We need the rear end of a servo motor's frame, 6,000 a year. Datum: its joint face on the housing, rearward positive, y up.

- Housing: bore 120 mm; outline a cross with arms 84 mm wide, 130 mm across sides and diagonal flats; four M5 threads at (35, 57) and its quarter turns; a 3 mm dowel at (22, -60.5), 2.5 mm proud.
- Bearing 47 x 14, from 6 to 20 mm. It must slide axially but not creep round. A wave washer, 2.2 mm high at 90 N, pushes it forward. Radial load 341 N.
- A shaft circlip, 27 mm across, turns just behind the bearing.
- The shaft's tail runs on through the shield to 37 mm and carries the encoder's magnet holder, 18 mm across, from 29 to 41 mm.
- Encoder cover: bore 60 mm, joint at 26 mm, four M4 screws on an 80 mm circle at 45°.
- Encoder board: front face at 43.5 mm, M3 screws on a 42 mm circle at 60, 210 and 330°.
- Winding parts end 5.8 mm ahead of the datum.

The frame reaches 100 °C among dust and splashes. Fitters must get the shield off without levers.

The shield joins a bearing seat, two sealed joints and three tall posts, so I die cast it in A380 and machine only fits, faces and holes. A 3 mm rim follows the housing. Behind it stands a bell of 104 mm with 3.5 mm walls, and four ribs inside tie the bearing's hub to it.

Both spigots are 5.5 mm long, 0.07 mm under their bores, with a groove for a 1.5 mm O-ring. The groove is 1.15 mm deep from the bore, which squeezes the cord by 23 percent.

The bearing seat is 47.02 mm, so the ring slides. A groove 1.25 mm deep in it takes another 1.5 mm O-ring, whose 17 percent squeeze stops creep. The seat's floor lies at 22.2 mm, just where the washer gives 90 N.

The posts stand 17.5 mm above the cover's joint and are tapped M3. Screws in two opposite M5 threads in the rim bear on the housing's end and jack the shield off.

The model, in CadQuery:

```python
"""Rear shield."""

import math
import cadquery as cq

FRAME = 130
ARM = 42  # half width of each flat side; the corner channels clear the mounting bolts
DRAFT, CORE_DRAFT = 1.5, 3  # degrees: the rim's edge; bell, hub, ribs, bosses and posts
STOCK = 0.5  # on machined faces of the castings
LEAD_IN = 0.5
SPIGOT_L, SPIGOT_PLAY, SPIGOT_BORE = 5.5, 0.07, 112.4
RING_GROOVE_W = 2
RING_GROOVE_DEEP = 1.15
RING_LAND = 1.8
DOWEL_D = 3
DOWEL_PLAY = 0.1
REAR_DOWEL = (22, -60.5)
SCREW_XY = (57, 35)  # of the jack threads; the shield's own screws have x and y swapped
TAP_DRILL = {3: 2.5, 4: 3.3, 5: 4.2, 6: 5, 8: 6.8, 16: 14.5}
CLEAR = {3: 3.4, 4: 4.5, 5: 5.5, 6: 6.6}
FLANGE_T = 12
REAR_BEARING, REAR_BEARING_AT = (20, 47, 14), 102  # 6204, floating
FLOAT_PLAY = 0.02
CREEP_RING_DEEP = 1.25  # groove of the O-ring that keeps the floating ring from creeping: 17% squeeze, some 30 N of drag
HOUSING_L = 84
HOUSING_R = 4
CHANNEL_R = 1.5
STATOR_SEAT = 120
SHIELD_AT = FLANGE_T + HOUSING_L
RIM_T = 3
REAR_SCREW = 5
BELL_D, BELL_H, BELL_WALL, END_WALL = 104, 26, 3.5, 3.8
REAR_HUB_D, REAR_HUB_Z, TAIL_HOLE, REAR_RIB_W, REAR_RIB_Z = 55, 4, 32, 3, 14
COVER_SEAT, COVER_SPIGOT_BORE = 60, 54
COVER_SCREW = 4
COVER_PCD = 80
COVER_TAP_DEEP = 7.5
COVER_BOSS_Z = 13
BOSS_D = 8
POST_PCD = 42
POST_D = 6.4
BOARD_SCREW = 3
POST_TAP_DEEP = 7.5
POST_ANGLES = (60, 210, 330)  # uneven, so that the board fits one way only, and clear of the socket's wires
DRILL_PAST = 2.5  # a blind hole is drilled so much deeper than it is tapped
TAIL_END_AT = 133
ROOT_R = 0.4
HOLDER_L = 12
HOLDER_BORE_L = 8
SENSOR_H = 1.2
SENSOR_GAP = 1.3
HOLDER_AT = TAIL_END_AT - HOLDER_BORE_L
BOARD_AT = HOLDER_AT + HOLDER_L + SENSOR_GAP + SENSOR_H


def tan(angle):
    return math.tan(math.radians(angle))


def polar(r, angle):
    return r * math.cos(math.radians(angle)), r * math.sin(math.radians(angle))


def turned(point, angle):
    """A point, with its corner radius if it has one, turned about the origin."""
    x, y, *radius = point
    return (*polar(math.hypot(x, y), math.degrees(math.atan2(y, x)) + angle), *radius)


def around(point, count):
    return [turned(point, 360 * k / count) for k in range(count)]


def outline(points):
    """A closed sketch through points (x, y) or (x, y, corner radius)."""
    corners = [p[:2] for p in points]
    sketch = cq.Sketch().polygon([*corners, corners[0]])
    for x, y, *radius in points:
        if radius:
            sketch = sketch.reset().vertices(cq.selectors.NearestToPointSelector((x, y, 0))).fillet(radius[0])
    return sketch.reset()


def section(points):
    """Half the section of a round feature, through points (r, z)."""
    return cq.Workplane("XZ").placeSketch(outline(points))


def boss(d, high):
    """A cast boss that stands on z = 0, with its root fillet."""
    root = d / 2 + high * tan(CORE_DRAFT)
    return section([(0, -1), (root + 1.2, -1), (root + 1.2, 0), (root, 0, 1), (d / 2, high), (0, high)]).revolve()


def tapped_hole(thread, deep):
    """A tapped hole that goes down from z = 0 and ends in the drill's point."""
    r, drilled = TAP_DRILL[thread] / 2, deep + DRILL_PAST
    return section([(0, 0), (thread / 2, 0), (thread / 2, -deep), (r, -deep), (r, -drilled), (0, -drilled - r * tan(20))]).revolve()


REAR_SCREWS = around(SCREW_XY[::-1], 4)
COVER_SCREWS = around(polar(COVER_PCD / 2, 45), 4)
JACK_HOLES = around(SCREW_XY, 2)
BOARD_SCREWS = [polar(POST_PCD / 2, angle) for angle in POST_ANGLES]


def frame_corners(outer_r, inner_r):
    """The cross with its four diagonal flats, shared by flange, housing and rear shield."""
    half = FRAME / 2
    foot = half * math.sqrt(2) - ARM
    corner = [(half, ARM, outer_r), (foot, ARM, inner_r), (ARM, foot, inner_r), (ARM, half, outer_r)]
    return [turned(p, 90 * k) for k in range(4) for p in corner]


def spigot(d, root, way):
    """The turned side of a spigot for a bore d, from its root to its tip, with the O-ring's groove and a lead-in."""
    r, floor = (d - SPIGOT_PLAY) / 2, d / 2 - RING_GROOVE_DEEP
    steps = [(r, 0), (r, RING_LAND), (floor, RING_LAND), (floor, RING_LAND + RING_GROOVE_W), (r, RING_LAND + RING_GROOVE_W),
             (r, SPIGOT_L - LEAD_IN), (r - LEAD_IN, SPIGOT_L)]
    return [(radius, root + way * along) for radius, along in steps]


def rib(r_from, r_to, wide, top, root):
    """A rib along x, from its root down to its top, whose drafted sides have the given size at z = 0."""
    spread = 2 * root * tan(CORE_DRAFT)
    return (
        cq.Workplane("XY", origin=((r_from + r_to) / 2, 0, root))
        .rect(r_to - r_from + spread, wide + spread)
        .extrude(top - root, taper=CORE_DRAFT)
    )


def shield_casting():
    bell_r, floor, seat_r = BELL_D / 2, BELL_H - END_WALL, REAR_BEARING[1] / 2
    inside_r, spigot_r, cover_r, post_h = bell_r - BELL_WALL, STATOR_SEAT / 2 + STOCK, COVER_SEAT / 2 + STOCK, BOARD_AT - SHIELD_AT
    rim = (
        cq.Workplane("XY")
        .placeSketch(outline(frame_corners(HOUSING_R, CHANNEL_R)))
        .extrude(RIM_T, taper=DRAFT)
        .faces(">Z").edges().fillet(0.8)
        .cut(cq.Workplane("XY").circle(SPIGOT_BORE / 2 + 1).extrude(2 * RIM_T, both=True))
    )
    bell = section([(spigot_r + 1, -STOCK), (spigot_r + 1, RIM_T), (bell_r, RIM_T, 1.5), (bell_r - BELL_H * tan(CORE_DRAFT), BELL_H + STOCK, 4),
                    (cover_r, BELL_H + STOCK, 0.8), (cover_r - 0.3, BELL_H + SPIGOT_L), (COVER_SPIGOT_BORE / 2, BELL_H + SPIGOT_L),
                    (COVER_SPIGOT_BORE / 2 - 0.4, BELL_H, 1), (TAIL_HOLE / 2, BELL_H), (TAIL_HOLE / 2 + 0.4, floor - STOCK),
                    (seat_r - 1, floor - STOCK, 0.8),
                    (seat_r - 0.2, REAR_HUB_Z), (REAR_HUB_D / 2, REAR_HUB_Z), (REAR_HUB_D / 2 + (floor - REAR_HUB_Z) * tan(CORE_DRAFT), floor, 1.5),
                    (inside_r - floor * tan(CORE_DRAFT), floor, 1.5), (inside_r, -STOCK, 1.5), (SPIGOT_BORE / 2 - 0.4, -STOCK, 1),
                    (SPIGOT_BORE / 2, -SPIGOT_L), (spigot_r - 0.3, -SPIGOT_L), (spigot_r, -STOCK, 0.8)]).revolve()
    casting = rim.union(bell)

    cover_rib = rib(REAR_HUB_D / 2 - 1, inside_r - 0.2, REAR_RIB_W, REAR_RIB_Z, floor + 1)
    for k in range(len(COVER_SCREWS)):
        casting = casting.union(cover_rib.rotate((0, 0, 0), (0, 0, 1), 45 + 360 * k / len(COVER_SCREWS)))
    cover_boss = boss(BOSS_D, floor - COVER_BOSS_Z).rotate((0, 0, 0), (1, 0, 0), 180)
    for x, y in COVER_SCREWS:
        casting = casting.union(cover_boss.translate((x, y, floor)))
    post = boss(POST_D, post_h - BELL_H)
    for x, y in BOARD_SCREWS:
        casting = casting.union(post.translate((x, y, BELL_H)))
    return casting


CREEP_RING_Z = REAR_BEARING_AT + REAR_BEARING[2] / 2 - SHIELD_AT
CREEP_GROOVE_D = REAR_BEARING[1] + 2 * CREEP_RING_DEEP

far, floor, seat_r = FRAME, BELL_H - END_WALL, (REAR_BEARING[1] + FLOAT_PLAY) / 2
stator_side = section([(far, 0), *spigot(STATOR_SEAT, 0, -1), (STATOR_SEAT / 2 - LEAD_IN, -2 * SPIGOT_L), (far, -2 * SPIGOT_L)]).revolve()
cover_side = section([(far, BELL_H), *spigot(COVER_SEAT, BELL_H, 1), (COVER_SEAT / 2 - LEAD_IN, 2 * BELL_H), (far, 2 * BELL_H)]).revolve()
# the floating bearing's seat
bearing_seat = section([(0, REAR_HUB_Z), (seat_r + LEAD_IN, REAR_HUB_Z), (seat_r, REAR_HUB_Z + LEAD_IN), (seat_r, floor, ROOT_R), (0, floor)]).revolve()
creep_groove = cq.Workplane("XY", origin=(0, 0, CREEP_RING_Z)).circle(CREEP_GROOVE_D / 2).extrude(RING_GROOVE_W / 2, both=True)

rim_top = cq.Workplane("XY", origin=(0, 0, RIM_T))
shield = (
    shield_casting()
    .cut(stator_side)
    .cut(cover_side)
    .cut(bearing_seat)
    .cut(creep_groove)
    .copyWorkplane(rim_top).pushPoints(JACK_HOLES).hole(REAR_SCREW)  # tapped
    .copyWorkplane(rim_top).pushPoints(REAR_SCREWS).hole(CLEAR[REAR_SCREW])
    .copyWorkplane(rim_top).pushPoints([REAR_DOWEL]).hole(DOWEL_D + DOWEL_PLAY)
)
for x, y in COVER_SCREWS:
    shield = shield.cut(tapped_hole(COVER_SCREW, COVER_TAP_DEEP).translate((x, y, BELL_H)))
for x, y in BOARD_SCREWS:
    shield = shield.cut(tapped_hole(BOARD_SCREW, POST_TAP_DEEP).translate((x, y, BOARD_AT - SHIELD_AT)))

result = shield
```
